Please design the hub by which a wheel arm turns on its pivot pin. The arm is a 10 mm steel plate with a 26 mm bore; its middle plane is the datum.

The pin is 12 mm and sits in a bracket whose cheeks are 21.5 to each side of the datum. Two flanged plain bushes run on it, one from each end: 14 outside, 11 deep, with flanges 20 across and 1 thick. The bracket's floor is 21 below the pin.

The arm swings only 3.1° each way. In the worst case the wheel puts a tilting moment of 48 N m on the pivot, and 450 N across it. The hub must stand square to the plate, since it sets the wheel's alignment. Make 240 a year.

Alignment decides this part. A plain tube welded into the plate could lean, so I turn a shoulder on it: a 26 mm seat slides through the bore until a 30 mm collar meets the plate and squares it for welding.

The material is S235 bar, which welds to the arm. Seat, shoulder and bore come from one set-up, and the 14 mm bore is reamed again after welding, as heat will have moved it.

The length is 40. With two 1 mm flanges that fills 42 of the bracket's 43, and it sets the bushes about 30 apart. The moment then loads each with 48/0.030 = 1.6 kN; with half of the 450 N this is 1.8 kN, or 13 MPa on 12 x 12. The wall is about 6 at the seat. Half-millimetre chamfers lead in the bushes.

The model, in OpenSCAD:

```openscad
// Arm boss. Its seat slides into the arm's bore up to the shoulder, which squares it for welding.

$fn = 96;

fit = 0.04;
lead_in = 0.5;
arm_t = 10;
boss_d = 30;
boss_seat = 26;
boss_l = 40;
bush_od = 14;

module boss() {
    seat_r = (boss_seat - fit) / 2;
    boss_r = boss_d / 2;
    bush_r = bush_od / 2;
    end = boss_l / 2;
    shoulder = arm_t / 2;

    rotate_extrude()
        polygon([
            [bush_r + lead_in, -end],
            [seat_r - lead_in, -end],
            [seat_r, -end + lead_in],
            [seat_r, shoulder],
            [boss_r, shoulder],
            [boss_r, end - lead_in],
            [boss_r - lead_in, end],
            [bush_r + lead_in, end],
            [bush_r, end - lead_in],
            [bush_r, -end + lead_in]
        ]);
}

boss();
```
